Each end of a ladder's cross bar needs a foot that grips the floor without marking it, while the legs stand at anything from 65 to 75° to the floor. The bar is an aluminium tube, 55 mm high along the leg and 20 mm thick, with 3 mm corners; each of its wide faces has a 3.3 mm hole, 36 mm from the bar's end and 10 mm below its centre line. With the user central one foot carries 830 N, and it must stay on when the ladder is dragged or lifted. The yearly need is 200,000.

Grip without marks calls for a soft material, and this number for injection moulding, so the foot is TPE. The sole is an arc of 32 mm radius, which meets the floor in the same way at every leg angle, with four grooves that run parallel to the bar.

The socket is 61 mm deep. Its mouth is 1 mm wider than the bar to lead it in. With 1° of draft it narrows to about 1 mm less than the bar at the closed end, so the draft that frees the core also makes the foot grip. Holes on both sides take blind rivets into the bar, against pulling off, and are cored by two side pins.

A solid sole would be thick and slow to cool. It is hollow instead, with a floor about 5 mm thick and two ribs that carry the bar's lower edge. The hollow opens at the mouth, so one core forms it together with the socket.

CAD program (OpenSCAD, mm):

```openscad
/* Foot. Its socket narrows inward and is stretched over the bar. */

$fn = 96;

TUBE_R = 3;
FIT = 0.1;
BAR_H = 55;
BAR_T = 20;
FOOT_L = 66;
FOOT_H = 66;
FOOT_W = 32;
FOOT_SOCKET = 61;
FOOT_DRAFT = 1;
FOOT_MOUTH = 1;  // wider than the bar, to lead it in
FOOT_TOP_R = 6;
FOOT_END_R = 2;
SOLE_EDGE_R = 4.5;
SOLE_ARC = 112;
SOLE_R = 32;
SOLE_X = 13;  // the centre of its arc, below the bar's
SOLE_TOP = 23;
SOLE_FLOOR = 40;  // inside the sole
SOLE_RIB = [4, 7];
SOLE_RIB_R = 1;
SOLE_WING = [[31.5, 20.5, 2], [37, 14, 10]];
TREADS = 4;  // grooves in the sole
TREAD_ARC = 54;
TREAD_R = 1.5;
FOOT_RIVET_D = 3.2;
FOOT_RIVET_X = 10;
FOOT_RIVET_Z = -36;
EPS = 0.02;

function polar(radius, angle) = radius * [cos(angle), sin(angle)];

function heading(a, b) = atan2(b.y - a.y, b.x - a.x);

// Points from one outward normal to another; a negative radius is a hollow arc.
function arc(centre, radius, from, to, steps = $fn / 4) =
    [for (i = [0:steps]) centre + polar(radius, from + (to - from) * i / steps)];

// The -Y side of a face, from its points on the +Y side.
function mirrored(side) =
    [for (i = [len(side) - 1:-1:0]) [side[i].x, -side[i].y]];

// A face from counterclockwise corners [x, y, radius], moved inward by inset.
function outline(corners, inset) =
    let (n = len(corners))
    [for (i = [0:n - 1])
        let (
            p = corners[i],
            before = heading(corners[(i + n - 1) % n], p),
            after = heading(p, corners[(i + 1) % n]),
            turn = (after - before + 540) % 360 - 180,
            normal = before - 90,
            r = turn > 0 ? max(p[2] - inset, EPS) : -p[2] - inset,
            centre = [p.x, p.y] - polar((inset + r) / cos(turn / 2), normal + turn / 2)
        )
        each arc(centre, r, normal, normal + turn)];

// A face from its corners on the +Y side.
function symmetric(side, inset) =
    outline(concat(
        [for (c = side) [c.x, -c.y, c[2]]],
        [for (i = [len(side) - 1:-1:0]) side[i]]
    ), inset);

// A solid through sections with equal numbers of points, from the bottom up.
module loft(sections, heights) {
    n = len(sections[0]);
    top = len(sections) - 1;
    polyhedron(
        points = [for (k = [0:top]) for (p = sections[k]) [p.x, p.y, heights[k]]],
        faces = concat(
            [[for (i = [0:n - 1]) i]],
            [[for (i = [n - 1:-1:0]) top * n + i]],
            [for (k = [0:top - 1]) for (i = [0:n - 1])
                let (j = (i + 1) % n, a = k * n, b = a + n)
                each [[a + i, b + i, b + j], [a + i, b + j, a + j]]]
        ),
        convexity = 10
    );
}

tip = [SOLE_X, 0] + polar(SOLE_R, SOLE_ARC / 2);
flank = heading([SOLE_TOP, FOOT_W / 2], tip);
// where the sole's arc runs into its rounded edge
sole_end = flank + asin(
    (FOOT_W / 2 * cos(flank) - (SOLE_TOP - SOLE_X) * sin(flank) - SOLE_EDGE_R)
    / (SOLE_R - SOLE_EDGE_R)
);

function foot_side(inset) = concat(
    arc([SOLE_X, 0] + polar(SOLE_R - SOLE_EDGE_R, sole_end),
        SOLE_EDGE_R - inset, sole_end, flank + 90),
    arc([SOLE_TOP - SOLE_EDGE_R * tan(flank / 2), FOOT_W / 2 + SOLE_EDGE_R],
        -SOLE_EDGE_R - inset, flank + 90, 90),
    arc([-FOOT_H / 2 + FOOT_TOP_R, FOOT_W / 2 - FOOT_TOP_R],
        FOOT_TOP_R - inset, 90, 180)
);

function foot_section(inset) =
    let (
        steps = $fn / 2,
        sole = arc([SOLE_X, 0], SOLE_R - inset, -sole_end, sole_end, steps),
        side = foot_side(inset)
    )
    concat([for (i = [1:steps - 1]) sole[i]], side, mirrored(side));

// The bar ends at the origin; X points to the floor.
module foot_outside() {
    end_z = FOOT_L - FOOT_END_R;
    end_inset = (FOOT_END_R + end_z * sin(FOOT_DRAFT)) / cos(FOOT_DRAFT);
    // [inset, height] up the drafted wall and around the end's fillet
    levels = concat(
        [[0, 0]],
        [for (p = arc([0, 0], FOOT_END_R, FOOT_DRAFT, 90)) [end_inset - p.x, end_z + p.y]]
    );

    difference() {
        translate([0, 0, -FOOT_SOCKET])
            loft([for (l = levels) foot_section(l[0])], [for (l = levels) l[1]]);
        // treads
        for (i = [0:TREADS - 1])
            translate([SOLE_X, 0, -FOOT_L])
                rotate(-TREAD_ARC / 2 + i * TREAD_ARC / (TREADS - 1))
                    translate([SOLE_R, 0, 0])
                        cylinder(h = 2 * FOOT_L, r1 = TREAD_R,
                                 r2 = TREAD_R + 2 * FOOT_L * tan(FOOT_DRAFT));
    }
}

// The socket opens into the hollow sole, where two ribs carry the bar.
module foot_hollow() {
    h = (BAR_H + FOOT_MOUTH) / 2;
    t = (BAR_T + FOOT_MOUTH) / 2;
    rib = [
        [SOLE_FLOOR, SOLE_RIB[1], SOLE_RIB_R],
        [h, SOLE_RIB[1], SOLE_RIB_R],
        [h, SOLE_RIB[0], SOLE_RIB_R],
        [SOLE_FLOOR, SOLE_RIB[0], SOLE_RIB_R]
    ];
    side = concat([[-h, t, TUBE_R], [SOLE_TOP, t, TUBE_R]], SOLE_WING, rib);
    // the draft sharpens the corners beside the ribs just below the socket's end
    heights = [-EPS, (SOLE_RIB_R - EPS) / tan(FOOT_DRAFT), FOOT_SOCKET];

    translate([0, 0, -FOOT_SOCKET])
        loft([for (z = heights) symmetric(side, z * tan(FOOT_DRAFT))], heights);
}

module rivet() {
    translate([FOOT_RIVET_X, 0, FOOT_RIVET_Z])
        rotate([90, 0, 0])
            cylinder(h = 2 * FOOT_W, d = FOOT_RIVET_D + FIT, center = true);
}

difference() {
    foot_outside();
    foot_hollow();
    rivet();
}
```
